Design the spindle that joins a valve's handwheel to its gate. It turns in place, and the gate climbs it. Take the underside of its thrust collar as zero.

Above, the collar's room is 19.5 mm wide and 3.7 mm high, followed by a 13 mm bearing and then packing. The handwheel's underside is at 45.5 mm. It has a 10 mm square socket, 8.8 mm deep, and is clamped by an M6 nut lying between 56.8 and 59.8 mm.

Below, a ring with a 14.5 mm bore carries the collar and goes on over the lower end. The gate's nut is 16 mm long. It runs from 8 mm below zero when open to 77 mm when shut, and clockwise turning must lower it by 3 mm a turn. Nothing may hang lower than 76.5 mm, where the waterway begins.

Worst case is 12.5 N m at the wheel and 4.7 kN of thrust. It works wet, in water, oil or steam. Yearly need: 20,000.

Everything here is round except the drive, so it is turned from bar in two set-ups and the square is milled last. Brass CW602N resists dezincification, which matters for a part that stays wet.

The lower thread is Tr14x3, left hand, since the gate must go down on clockwise turns. It passes the ring's 14.5 mm bore and ends at 76.5 mm, just clear of the waterway. Next to the collar it runs out in a 10.3 mm neck. Even if all 12.5 N m reached that neck, torsion would be 58 MPa (16T/πd³).

The collar is 19 mm across and 3.5 mm thick, which leaves 0.2 mm of end play. Thrust of 4.7 kN on its 151 mm² upper face gives 31 MPa.

Above it, a plain 12.9 mm length runs through bearing and packing. The square is 9.9 mm and 8.5 mm long, just short of the socket's depth, so the M6 nut pulls the wheel down on the round shoulder.

CAD program (FreeCAD, mm):

```python
"""Stem."""

import FreeCAD as App
import Part
from FreeCAD import Vector

TIP_THREAD = (6, 1)
SCREW_D = 14
SCREW_ROOT = 10.5
PLAY = 0.1
LEAD_IN = 0.8
STEM_BORE = 13
STEM_D, STEM_TOP = STEM_BORE - PLAY, 62.5
THRUST_D, THRUST_H = 19, 3.5
SCREW_L, JOURNAL_L, RUNOUT_END, CENTRE_HOLE = 76.5, 1.5, 7.5, 2
SQUARE, SQUARE_FOOT, SQUARE_TOP = 10, 45.5, 54


def relief(thread):
    """Diameter and width of the groove in which an outside thread ends."""
    return thread[0] - 1.4 * thread[1], 2 * thread[1]


screw, root, r, tip = SCREW_D / 2, SCREW_ROOT / 2 - PLAY, STEM_D / 2, TIP_THREAD[0] / 2
neck, neck_l = relief(TIP_THREAD)
profile = [
    (0, CENTRE_HOLE - SCREW_L), (CENTRE_HOLE, -SCREW_L), (root, -SCREW_L), (screw, screw - root - SCREW_L),
    (screw, -RUNOUT_END), (root, -RUNOUT_END), (root, -JOURNAL_L), (screw, -JOURNAL_L), (screw, 0),
    (THRUST_D / 2, 0), (THRUST_D / 2, THRUST_H), (r, THRUST_H), (r, SQUARE_TOP - LEAD_IN), (r - LEAD_IN, SQUARE_TOP),
    (neck / 2, SQUARE_TOP), (neck / 2, SQUARE_TOP + neck_l), (tip, SQUARE_TOP + neck_l),
    (tip, STEM_TOP - LEAD_IN), (tip - LEAD_IN, STEM_TOP), (0, STEM_TOP),
]
outline = Part.makePolygon([Vector(x, 0, z) for x, z in profile + profile[:1]])
stem = Part.Face(outline).revolve(Vector(0, 0, 0), Vector(0, 0, 1), 360)

side, square_l = SQUARE - PLAY, SQUARE_TOP - SQUARE_FOOT
around_square = Part.makeCylinder(STEM_D, square_l, Vector(0, 0, SQUARE_FOOT)).cut(
    Part.makeBox(side, side, square_l, Vector(-side / 2, -side / 2, SQUARE_FOOT))
)

result = stem.cut(around_square)
Part.show(result)
```
